All supplies of a robot arm enter through this plate, which closes a 160 × 130 mm opening in the base's rear, inside a recess of 188 × 158 mm; from the opening's centre its ten M4 screws lie at ±86 across (heights −66, 0, 66) and ±29 across (heights ±71). It carries a power socket (35 × 60 cutout, M4 at 32 × 83, body 43 × 93), a round signal socket and a battery holder (each Ø28 cutout, M3 at 26 × 26, body 34 square), two air unions and a gripper socket (each M12 × 1, 14 mm hexagon), and inside a 72 × 60 board on M3 screws at 64 × 52. It must be earthed by an M4 screw, withstands plugging by hand and coolant splash, and is needed 400 times a year.

Everything should screw straight into the plate, so that it comes out as one unit with no loose nuts behind. That sets the thickness: 6 mm gives the M12 × 1 fittings six turns, M4 one and a half diameters and M3 two. I use 5052 sheet, laser cut to 184 × 154 mm, then drilled and tapped in a jig.

The tall power socket stands on one side, at 52 across. The round socket and the battery holder sit at the top, and the board fills the lower corner opposite the power socket, clear of all cutouts. Two fittings go above the power socket and the third between it and the board.

The plate is tumbled to take the edges off and left bare, so the earth terminal bites on metal.

All threads run right through to the wet side. Thread locker seals the screws and the fittings have seals of their own, but the earth screw goes in dry, so coolant could creep in along its thread. A blind thread doesn't fit: the M4 × 6 reaches 4.1 mm in and the tap needs another 2.1 mm of drilled hole, together more than the plate's 6 mm. The screw ends 1.9 mm short of the outer face, and once it is tight I have that end of the hole filled with silicone sealant. It must be a neutral-curing one, as the common kind gives off acetic acid, which attacks bare aluminium.

The model, in FreeCAD:

```python
"""Connector plate."""

import FreeCAD as App
import Part
from FreeCAD import Vector

PANEL = (184, 154, 6)
PANEL_SCREWS = [*((y, z) for y in (-86, 86) for z in (-66, 0, 66)), *((y, z) for y in (-29, 29) for z in (-71, 71))]
POWER_SOCKET_AT = (52, -14)
POWER_CUTOUT = (35, 60)
POWER_SCREWS = (32, 83)
SIGNAL_SOCKET_AT = (-48, 38)
SIGNAL_CUTOUT = 28
SIGNAL_SCREWS = (26, 26)
BATTERY_AT = (0, 42)
INLETS = [(40, 50), (12, 8), (64, 50)]  # for a gripper, on the connector plate: air, signals, air
PORT_THREAD = 12
EARTH_AT = (12, -44)  # on the connector plate; the hole's outer end is filled with sealant once the screw is tight
BOARD_AT = (-40, -26)
BOARD_HOLES = (64, 52)
CLEARANCE = {3: 3.4, 4: 4.5, 5: 5.5, 6: 6.6}


def about(centre, spots):
    return [(centre[0] + u, centre[1] + v) for u, v in spots]


def corners_of(width, height):
    return [(a * width / 2, b * height / 2) for a in (-1, 1) for b in (-1, 1)]


def rounded_block(centre, width, height, radius):
    """A block as thick as the panel, with rounded upright edges."""
    corner = Vector(centre[0] - width / 2, centre[1] - height / 2, 0)
    block = Part.makeBox(width, height, PANEL[2], corner)
    upright = [e for e in block.Edges if e.BoundBox.ZLength > PANEL[2] / 2]
    return block.makeFillet(radius, upright)


def cutters(spots, d):
    """The room that a row of through holes takes."""
    return [Part.makeCylinder(d / 2, PANEL[2], Vector(u, v, 0)) for u, v in spots]


PANEL_CORNER = 12


def panel_blank():
    blank = rounded_block((0, 0), *PANEL[:2], PANEL_CORNER - 2)
    cutouts = [rounded_block(POWER_SOCKET_AT, *POWER_CUTOUT, 2)]
    cutouts += cutters([SIGNAL_SOCKET_AT, BATTERY_AT], SIGNAL_CUTOUT)
    return blank.cut(cutouts)


PANEL_HOLES = {
    "power socket": (about(POWER_SOCKET_AT, corners_of(*POWER_SCREWS)), 4),
    "signal socket": (about(SIGNAL_SOCKET_AT, corners_of(*SIGNAL_SCREWS)), 3),
    "board": (about(BOARD_AT, corners_of(*BOARD_HOLES)), 3),
    "battery holder": (about(BATTERY_AT, corners_of(*SIGNAL_SCREWS)), 3),
    "inlets": (INLETS, PORT_THREAD),
    "earth": ([EARTH_AT], 4),
    "screws": (PANEL_SCREWS, CLEARANCE[4]),
}

piece = panel_blank()
for spots, d in PANEL_HOLES.values():
    piece = piece.cut(cutters(spots, d))

result = piece
Part.show(result)
```
